Three shafts run one inside the other through a robot's forearm. This job is the middle one, which drives the wrist's tilt.

Positions are in millimetres, forward from the rear face of its ball bearing.

| Neighbour | Where | Interface |
|---|---|---|
| Gear | −18 to 0 | bore 29.99, 5 mm keyway |
| Ball bearing 30 × 55 × 9 | 0 to 9 | locates the shaft endways |
| Needle bearing round the shaft, 35 × 42 × 20, no inner ring | 742 to 762 | runs on the shaft |
| Wrist's coupling, slides on | from 773 forward | internal spline, module 1, 32 teeth, 25° |
| Needle bearing for the inner shaft, 18 × 24 × 16 | 778 to 794 | held inside this shaft |

The inner shaft is 19 mm thick. The parts around this one leave 39 mm at the tightest place. Peak torque is 50 N m both ways, at 1,600 rpm. We build 3,000 a year.

Between a 19 mm shaft inside and 39 mm of room outside, I choose a cold-drawn C45 tube, 36 by 22. It leaves 1.5 mm of clearance on each side.

The rear end is ground to 30.01 mm for gear and bearing together, and the step to 36 mm is the bearing's shoulder. The key's slot is the price of the thin tube: it leaves only 1 mm above the bore there, so the gear is also a press fit.

Toward the front, a track of 34.99 mm, 26 long, induction-hardened to 58 HRC and then ground, lets the outer needles run directly on the shaft. The 20 mm of spline teeth beyond it are 34 mm across, so the needle bearing passes over them. Teeth are hobbed and hardened, behind them a 10 mm neck clears the hob.

Inside the splined end is a 23.98 mm seat, 17 deep, into which the inner shaft's bearing is pressed. Between it and the tooth roots 2.75 mm of wall remains.

CAD program (CadQuery, mm):

```python
"""J5 shaft, the middle one of the three. z runs forward from the robot's elbow: the rear face of the ball bearing, the brief's zero, is at z = 215."""

import math
import cadquery as cq

PRESS = 0.02  # interference of a ground seat
CUP_PRESS, RACE_PLAY = 0.02, 0.01  # a drawn-cup needle bearing takes a seat of N6 and a hardened race of h6


def polar(radius, angle):
    return radius * math.cos(math.radians(angle)), radius * math.sin(math.radians(angle))


LEAD_IN = 0.8
WRIST_MOTOR_FACE = 145
B16006 = (30, 55, 9)
HK3520 = (35, 42, 20)
HK1816 = (18, 24, 16)
CHAMFER = 0.5
J4_NEST_FLOOR = 23  # the J4 gear holds the bearing of the next shaft inward
J5_GEAR_BORE = B16006[0] - PRESS / 2
J4_GEAR_AT = WRIST_MOTOR_FACE + 56
J5_BEARING_AT = J4_GEAR_AT + J4_NEST_FLOOR - B16006[2]
SPLINE_MODULE, SPLINE_TEETH, SPLINE_LENGTH, SPLINE_NECK = 1, 32, 20, 10
SPLINE_ANGLE, SPLINE_PLAY = 25, 0.05
KEYS = {5: (14, 3)}  # width: length, depth in the shaft

BORE, START, END = 22, 198, 1010
SEAT_END, PLAIN_END, RACE_END = J5_BEARING_AT + B16006[2], 954, 980
KEY, KEY_AT = 5, 207


def half_tooth(module, teeth, radius, backlash, angle=20):
    """Half the angle, in degrees, that an involute tooth takes at a radius."""
    pitch, pressure = module * teeth / 2, math.radians(angle)
    here = math.acos(min(1, pitch * math.cos(pressure) / radius))
    return math.degrees((math.pi * module - backlash) / (4 * pitch) + math.tan(pressure) - pressure - math.tan(here) + here)


def spline_flanks(module, teeth):
    """Root, pitch and tip point of each flank of the shaft's teeth."""
    pitch = module * teeth / 2
    radii = (pitch - 1.25 * module, pitch, pitch + module)
    return [
        [polar(r, 360 * k / teeth + s * half_tooth(module, teeth, r, SPLINE_PLAY, SPLINE_ANGLE)) for r in radii[::-s]]
        for k in range(teeth)
        for s in (-1, 1)
    ]


def spline_section(module, teeth, height):
    first, *others = spline_flanks(module, teeth)
    section = cq.Workplane("XY", origin=(0, 0, height)).moveTo(*first[0]).threePointArc(*first[1:])
    for flank in others:
        section = section.lineTo(*flank[0]).threePointArc(*flank[1:])
    return section.close()


seat = (J5_GEAR_BORE + PRESS) / 2
plain = 36 / 2
race = (HK3520[0] - RACE_PLAY) / 2
tip = SPLINE_MODULE * (SPLINE_TEETH + 2) / 2
neck = SPLINE_MODULE * (SPLINE_TEETH - 3) / 2
cup = (HK1816[1] - CUP_PRESS) / 2
teeth_end = END - SPLINE_LENGTH
cup_floor = END - HK1816[2] - 1

# The race's lead-in rises straight from the spline.
profile = [
    (BORE / 2, START),
    (seat - CHAMFER, START),
    (seat, START + CHAMFER),
    (seat, SEAT_END),
    (plain, SEAT_END),
    (plain, PLAIN_END),
    (race, PLAIN_END),
    (race, RACE_END - (race - tip)),
    (tip, RACE_END),
    (neck, teeth_end - SPLINE_NECK),
    (neck, teeth_end),
    (tip, teeth_end),
    (tip, END - SPLINE_MODULE),
    (tip - SPLINE_MODULE, END),
    # needle bearing seat
    (cup + LEAD_IN, END),
    (cup, END - LEAD_IN),
    (cup, cup_floor),
    (BORE / 2, cup_floor),
]
shaft = cq.Workplane("XZ").polyline(profile).close().revolve(360, (0, 0), (0, 1))

# spline
tooth_gaps = spline_section(SPLINE_MODULE, SPLINE_TEETH, teeth_end).circle(40).extrude(SPLINE_LENGTH)
shaft = shaft.cut(tooth_gaps)

# keyway
key_length, key_depth = KEYS[KEY]
key = (
    cq.Workplane("YZ", origin=(B16006[0] / 2 - key_depth, 0, KEY_AT))
    .slot2D(key_length, KEY, 90)
    .extrude(KEY)
)

result = shaft.cut(key)
```
